- Lower cover round one end of a wheeled robot's base. It comes off endways for battery service.
- Datum: the base's centre on the ground, with this end at -x.
- Bumper strip, glued on: back outline 780 x 600 with R85 corners, z 42.1 to 56.1. Its lead enters at x -60, y -300, z 49.1.
- Floor plate: underside at z 44, M5 threads at x -372, y ±115 and x -130, y ±282.
- A 1.9 mm steel shelf is welded inside the top edge, upper face at z 153.
- The other end's skirt meets it at x 0 with a 1 mm gap. A cover over the joint needs an M4 thread at x -20, y ±300, z 49.1.
- Inside, castor wheels sweep 69 mm round x -268, y ±225.
- It bears no weight, but takes knocks from trolleys.
- 40 a year.

The bumper sets the outline, so the skirt is one strip of DC01, bent into a U with R85 corners. Sheet of 1.9 mm puts its inner face at y 298, 4 mm clear of the castors' sweep. It is also the thickness that fits between the floor plate at z 44 and the bumper's lower edge at z 42.1.

Three flanges, 28 mm deep, fold in under the floor plate: one of 280 mm at the end and one of 85 mm on each flank. Four M5 screws go up through them from below, so none shows, and the skirt pulls off endways once they and the covers over its joints are off. Before that the base must roll 200 mm straight, so that its castors trail in line: turned outward they reach y 294, and the flank flanges, which come in to y 272, would catch on them. With flat batteries the wheels' brakes hold the base, and the castors are levered into line from below with a bar.

The long flat sides would drum and dent alone; the shelf welded along the top stiffens them. Clinch nuts give the joint's cover its M4 threads, which sheet this thin can't hold. Powder coating follows welding.

The model, in build123d:

```python
"""Rear skirt."""

import math
from build123d import *

PANEL, PANEL_R = 1.9, 2  # 14 gauge sheet and its inside bend radius
SHEET = 3.04
CLEAR = {2.5: 2.9, 3: 3.4, 4: 4.5, 5: 5.5, 6: 6.6, 8: 9}  # ISO 273, medium
CLINCH_D = 5.4
BASE_L, BASE_W, BASE_R = 780, 600, 85
BUMPER_H = 14
BUMPER_END = 40
FLOOR_Z = 44
SLOT_LOW = 153
SKIRT_Z = FLOOR_Z - PANEL
SEAM = 0.5  # half the gap between two covers
X, Y, Z = Vector(1, 0, 0), Vector(0, 1, 0), Vector(0, 0, 1)
DOWN = (Align.CENTER, Align.CENTER, Align.MAX)
BOTH = (-1, 1)


def spot(at, normal=Z):
    """The place of a hole or screw: on a face, looking out of it."""
    return Plane(Vector(at), z_dir=Vector(normal)).location


def under(spots, depth):
    return [s * Pos(0, 0, -depth) for s in spots]


def drill(spots, d, depth, above=0.5):
    with Locations(*under(spots, -above)):
        Cylinder(d / 2, depth + above, align=DOWN, mode=Mode.SUBTRACT)


def clearance(spots, size, depth):
    drill(spots, CLEAR[size], depth + 0.5)


def clinch(spots):
    """Holes in a panel for self-clinching nuts."""
    drill(spots, CLINCH_D, SHEET + 0.5)


def outline(corners, radius=0):
    """A flat shape through corners (u, v) or (u, v, radius)."""
    with BuildSketch() as shape:
        with BuildLine():
            Polyline(*[c[:2] for c in corners], close=True)
        make_face()
        for c in corners:
            if r := (c[2] if len(c) > 2 else radius):
                fillet(shape.vertices().sort_by_distance((c[0], c[1], 0))[0], r)
    return shape.sketch


def rectangle(u, v, radius=0):
    return outline([(u[0], v[0]), (u[1], v[0]), (u[1], v[1]), (u[0], v[1])], radius)


def along_z(shape, low, high, mode=Mode.ADD):
    extrude(Plane.XY.offset(low) * shape, high - low, dir=Z, mode=mode)


def strip(corners, t, r):
    """The section of bent sheet: its middle runs through corners, and r is the inside radius."""
    points = [Vector(*c) for c in corners]
    ways = [(b - a).normalized() for a, b in zip(points, points[1:])]
    with BuildSketch() as section:
        with BuildLine():
            ends = []
            for side in BOTH:
                off = [Z.cross(w) * (side * t / 2) for w in ways]
                here = first = points[0] + off[0]
                for k, (a, b) in enumerate(zip(ways, ways[1:])):
                    run = (r + t / 2) * math.tan(math.radians(a.get_angle(b)) / 2)
                    start, end = points[k + 1] - a * run + off[k], points[k + 1] + b * run + off[k + 1]
                    if (start - here).length > 1e-6:
                        Line(here, start)
                    TangentArc(start, end, tangent=a)
                    here = end
                Line(here, points[-1] + off[-1])
                ends.append((first, points[-1] + off[-1]))
            for a, b in zip(*ends):
                Line(a, b)
        make_face()
    return section.sketch


def fold(start, end, out, up, leg, t=PANEL, r=PANEL_R):
    """Bends a flange up from a plate's edge, with a relief at each end. start to end is the outside corner."""
    run = Vector(end) - Vector(start)
    way, relief = run.normalized(), max(t, 2)
    across = lambda s: Plane(Vector(start) + way * s, x_dir=out, z_dir=out.cross(up))
    extrude(across(0) * rectangle((-r - t, t), (0, t)), run.length, dir=way, mode=Mode.SUBTRACT)
    for s in (-relief, run.length):
        extrude(across(s) * rectangle((-r - t - relief, t), (0, t)), relief, dir=way, mode=Mode.SUBTRACT)
    extrude(across(0) * strip([(-r - t, t / 2), (-t / 2, t / 2), (-t / 2, leg)], t, r), run.length, dir=way)


SKIRT_SCREWS = [spot((x, y, SKIRT_Z), -Z) for x, y in [(-372, -115), (-372, 115), (-130, -282), (-130, 282)]]
BUMPER_Z = SKIRT_Z + BUMPER_H / 2
BUMPER_LEAD = (-60, -BASE_W / 2, BUMPER_Z)
BUMPER_NUTS = [spot((-BUMPER_END / 2, s * BASE_W / 2, BUMPER_Z), Y * s) for s in BOTH]


def half_shell(low, high):
    """The half of the base's wall that lies at -x."""
    x, y = BASE_L / 2 - PANEL / 2, BASE_W / 2 - PANEL / 2
    along_z(strip([(-SEAM, -y), (-x, -y), (-x, y), (-SEAM, y)], PANEL, BASE_R - PANEL), low, high)


x, y = BASE_L / 2, BASE_W / 2
with BuildPart() as skirt:
    half_shell(SKIRT_Z, SLOT_LOW)
    fold((-x, -140, SKIRT_Z), (-x, 140, SKIRT_Z), -Z, X, 28)
    for s in BOTH:
        fold((-175, s * y, SKIRT_Z), (-90, s * y, SKIRT_Z), -Z, -Y * s, 28)
    clearance(SKIRT_SCREWS, 5, PANEL)
    clinch(BUMPER_NUTS)
    drill([spot(BUMPER_LEAD, -Y)], 4.5, PANEL + 1)

result = skirt.part
```
